Our actuator's lead leaves through its end wall, and this piece has to guard it there. The lead is a flat ribbon of three 1.4 mm cores at 1.4 mm pitch. It must stand a 20 N pull, flex with vibration, and let no water creep in beside the cores.

Distances run outward from the wall's outer face. The wall is 0.9 mm thick with a notch 5.4 × 2.8 mm, closed by a cover. Inside, 9.5 mm is free across the notch. The lead rises 6° as it leaves. A rubber grommet in the host's wall sits from 7.4 to 12.2 mm, with a hole 5.9 × 3.1 mm. A shrink sleeve, 0.4 mm thick, comes in through that grommet; it must end on your piece at 6.8 mm, between wall and grommet, and be gripped in the hole.

We need 10,000 a year.

A separate bush would leave gaps between the cores, so I mould TPU straight onto them. It stays flexible and fills the spaces where water could pass.

Inside the wall, two ears make the piece 7.4 mm wide, 1 mm beyond the notch on each side. At 20 N they see 20 / (2 × 1 × 2.8 mm²) = 3.6 MPa. The neck is 0.3 mm larger than the notch both ways, so closing the cover squeezes it. A collar, 6.2 × 3.8 mm, hides the notch from outside. All these faces are tilted 6° so that they lie flat on the wall.

The body then tapers slightly to 6.4 mm, which spreads the bending. A spigot, 5.5 × 2.7 mm, goes on for 6.2 mm, right through the grommet. With the sleeve on it, it measures 0.3 to 0.4 mm more than the grommet's hole, so the sleeve is clamped. About 0.65 mm of TPU covers the cores there.

The model, in FreeCAD:

```python
"""Strain relief. The lead runs along +z, from the outer face of the case, which leans against it."""

import math

import FreeCAD as App
import Part
from FreeCAD import Vector

WALL = 0.9
LIP_PLAY = 0.05
LIP_LEAD = 0.2
LEAD_RISE = 6
CORE_D, CORE_PITCH, CORE_WEB = 1.4, 1.4, 0.5  # 24 AWG ribbon, parted at both ends; the plug's seals take 1.4 to 1.7
RELIEF_NECK, RELIEF_EARS = (5.4, 2.8), (7.4, 1)
RELIEF_SQUEEZE = 0.3  # the cover presses the neck into its notch
RELIEF_COLLAR, RELIEF_ROOT, RELIEF_TIP, RELIEF_L = (6.2, 3.8, 1.2), (5.8, 3.4), (5.6, 2.8), 6.4
SPIGOT, SPIGOT_L = (5.5, 2.7), 6.2  # the relief goes on through the grommet, which clamps the shrunk sleeve on it


def line(a, b):
    return Part.LineSegment(a, b).toShape()


def arc(a, b, c):
    return Part.Arc(a, b, c).toShape()


def rounded_rectangle(length, width, radius, z=0):
    x, y = length / 2, width / 2
    i, j = x - radius, y - radius
    k = radius * math.sqrt(0.5)
    return Part.Wire([
        line(Vector(-i, -y, z), Vector(i, -y, z)),
        arc(Vector(i, -y, z), Vector(i + k, -j - k, z), Vector(x, -j, z)),
        line(Vector(x, -j, z), Vector(x, j, z)),
        arc(Vector(x, j, z), Vector(i + k, j + k, z), Vector(i, y, z)),
        line(Vector(i, y, z), Vector(-i, y, z)),
        arc(Vector(-i, y, z), Vector(-i - k, j + k, z), Vector(-x, j, z)),
        line(Vector(-x, j, z), Vector(-x, -j, z)),
        arc(Vector(-x, -j, z), Vector(-i - k, -j - k, z), Vector(-i, -y, z)),
    ])


def slot(length, width, z):
    r = width / 2
    i = length / 2 - r
    return Part.Wire([
        line(Vector(-i, -r, z), Vector(i, -r, z)),
        arc(Vector(i, -r, z), Vector(i + r, 0, z), Vector(i, r, z)),
        line(Vector(i, r, z), Vector(-i, r, z)),
        arc(Vector(-i, r, z), Vector(-i - r, 0, z), Vector(-i, -r, z)),
    ])


def ribbon(start, end):
    """The lead's three cores, along z."""
    r, p, h = CORE_D / 2, CORE_PITCH, CORE_WEB / 2
    d = math.sqrt(r**2 - h**2)  # from a core's centre to where the web meets it
    outline = Part.Wire([
        arc(Vector(p - d, -h, start), Vector(p + r, 0, start), Vector(p - d, h, start)),
        line(Vector(p - d, h, start), Vector(d, h, start)),
        arc(Vector(d, h, start), Vector(0, r, start), Vector(-d, h, start)),
        line(Vector(-d, h, start), Vector(-p + d, h, start)),
        arc(Vector(-p + d, h, start), Vector(-p - r, 0, start), Vector(-p + d, -h, start)),
        line(Vector(-p + d, -h, start), Vector(-d, -h, start)),
        arc(Vector(-d, -h, start), Vector(0, -r, start), Vector(d, -h, start)),
        line(Vector(d, -h, start), Vector(p - d, -h, start)),
    ])
    return Part.Face(outline).extrude(Vector(0, 0, end - start))


wall = App.Placement(Vector(0, 0, 0), App.Rotation(Vector(1, 0, 0), LEAD_RISE)).toMatrix()

collar = Part.Face(rounded_rectangle(*RELIEF_COLLAR[:2], 0.5)).extrude(Vector(0, 0, RELIEF_COLLAR[2]))
collar = collar.transformed(wall)

root = rounded_rectangle(*RELIEF_ROOT, 0.5, RELIEF_COLLAR[2]).transformed(wall)
tip = rounded_rectangle(*RELIEF_TIP, 0.5, RELIEF_L)
taper = Part.makeLoft([root, tip], True)

spigot = Part.Face(slot(*SPIGOT, RELIEF_L)).extrude(Vector(0, 0, SPIGOT_L))
end_edges = [e for e in spigot.Edges if e.CenterOfMass.z > RELIEF_L + SPIGOT_L - 0.01]
spigot = spigot.makeChamfer(LIP_LEAD, end_edges)

neck_x, neck_y = (size + RELIEF_SQUEEZE for size in RELIEF_NECK)
neck_l = WALL + LIP_PLAY
neck = Part.makeBox(neck_x, neck_y, neck_l, Vector(-neck_x / 2, -neck_y / 2, -neck_l))
neck = neck.transformed(wall)

ears = Part.makeBox(
    RELIEF_EARS[0], RELIEF_NECK[1], RELIEF_EARS[1],
    Vector(-RELIEF_EARS[0] / 2, -RELIEF_NECK[1] / 2, -neck_l - RELIEF_EARS[1]),
)
ears = ears.transformed(wall)

relief = collar.multiFuse([taper, spigot, neck, ears]).removeSplitter()
relief = relief.cut(ribbon(-RELIEF_L, RELIEF_L + SPIGOT_L)).removeSplitter()

result = relief
Part.show(result)
```
